This rail guides power cables through 90 degrees between a main cable tray and a branch, and carries one edge of the floor between them. Take as datum the point, at underside level, where the outer-face lines of the two neighbouring tray rails cross; cables run on the datum's side. Each neighbour ends 800 mm from it, is 160 mm high and 2 mm thick, has a 35 mm bottom flange under the cables, and is spliced by M8 square-neck bolts 25 and 225 mm from the joint, at heights 20 and 140 mm. A cross member beneath takes an M8 square-neck bolt 500 mm along the main line and 20 mm to the cable side. Cables may not bend tighter than 450 mm or be scored. The rail carries 780 N, outdoors for 20 years. We need 4,000 a year, half for each hand.

Two hands are needed in equal numbers, so I make the rail symmetrical about its middle: a 300 mm straight, a quarter circle of 500 mm radius and another 300 mm straight. One part then serves both. The bolt hole is repeated at each end of the curve for the same reason.

The section is a C in 2 mm S235, matching the neighbours' height and bottom flange. A strip is pressed to the curve, trimmed and pierced in one die. The flange edge stretches about 7%, from 501 to 535 mm radius. Two beads stiffen the web and point toward the cables, so splice plates lie flat outside.

The 20 mm top flange ends in a lip turned down to 9 mm below the top, so a rounded fold, not a cut edge, meets cable drawn over it. The lip is rolled after pressing because it hooks back inside the section. Slots of 20 × 9 mm let the splice bolts shift along the rail. Hot-dip zinc follows welding.

The part in build123d (millimetres):

```python
"""Side rail. Beaded C section with a turned-down lip. Both ends are alike, so it serves left and right.

The origin is the centre of the curve, at underside level; the brief's datum is at (500, 500, 0).
"""

from build123d import *

HEIGHT = 160
RADIUS, STRAIGHT = 500, 300
RAIL_T = 2
RAIL_R = 4  # inside radius at the flanges
TOP_FLANGE, BOTTOM_FLANGE = 20, 35
LIP, LIP_R = 9, 2
BEAD_HEIGHTS = (52, 122)
BEAD_W, BEAD_VEE, BEAD_R = 14, 6, 3  # a vee, rounded at its root and shoulders
SLOT_L, SLOT_W = 20, 9  # for the M8 bolts of the splice plates
SLOTS_FROM_END, SLOT_FROM_EDGE = (25, 225), 20
SPLICE_SLOTS = [(s - STRAIGHT, z) for s in SLOTS_FROM_END for z in (SLOT_FROM_EDGE, HEIGHT - SLOT_FROM_EDGE)]
APRON_FLANGE = 40
SQUARE, SQUARE_R = 9, 1  # holds the neck of an ISO 8678 M8 tray bolt
BOLT_INSET = APRON_FLANGE / 2
FLANGE_HOLES = [(RADIUS + BOLT_INSET, 0), (0, RADIUS + BOLT_INSET)]


def sheet_section(line, thickness):
    """Section of a folded sheet from its middle line: the two ends (u, v), and corners (u, v, inside radius) between."""
    with BuildSketch() as section:
        with BuildLine():
            FilletPolyline([p[:2] for p in line], radius=[p[2] + thickness / 2 for p in line[1:-1]])
        trace(line_width=thickness)
    return section.sketch


def rail_line():
    """Middle line of the rail's section; u runs from the outer face toward the cables."""
    mid = RAIL_T / 2
    line = [(BOTTOM_FLANGE, mid), (mid, mid, RAIL_R)]
    for z in BEAD_HEIGHTS:
        line += [(mid, z - BEAD_W / 2, BEAD_R), (mid + BEAD_VEE, z, BEAD_R), (mid, z + BEAD_W / 2, BEAD_R)]
    return line + [(mid, HEIGHT - mid, RAIL_R), (TOP_FLANGE - mid, HEIGHT - mid, LIP_R), (TOP_FLANGE - mid, HEIGHT - LIP)]


def along_rail(section, straight=STRAIGHT):
    """A section carried along a straight, a quarter circle about the origin and another straight."""
    start, end = Plane.YZ.shift_origin((0, RADIUS, 0)), Plane.XZ.shift_origin((RADIUS, 0, 0))
    with BuildPart() as body:
        extrude(start * section, straight, dir=(-1, 0, 0))
        revolve((end * section).faces(), Axis.Z, 90)
        extrude(end * section, straight, dir=(0, -1, 0))
    return body.part


line = None

body = along_rail(sheet_section(line or rail_line(), RAIL_T))
with BuildPart() as rail:
    add(body)
    # splice slots in both straights
    with BuildSketch(Plane.XZ.offset(-RADIUS), Plane.YZ.offset(RADIUS)):
        with Locations(SPLICE_SLOTS):
            SlotOverall(SLOT_L, SLOT_W)
    extrude(amount=RAIL_T, both=True, mode=Mode.SUBTRACT)
    # a bolt hole at each end of the curve, for left and right
    with BuildSketch():
        with Locations(FLANGE_HOLES):
            RectangleRounded(SQUARE, SQUARE, SQUARE_R)
    extrude(amount=RAIL_T, mode=Mode.SUBTRACT)

result = rail.part
```
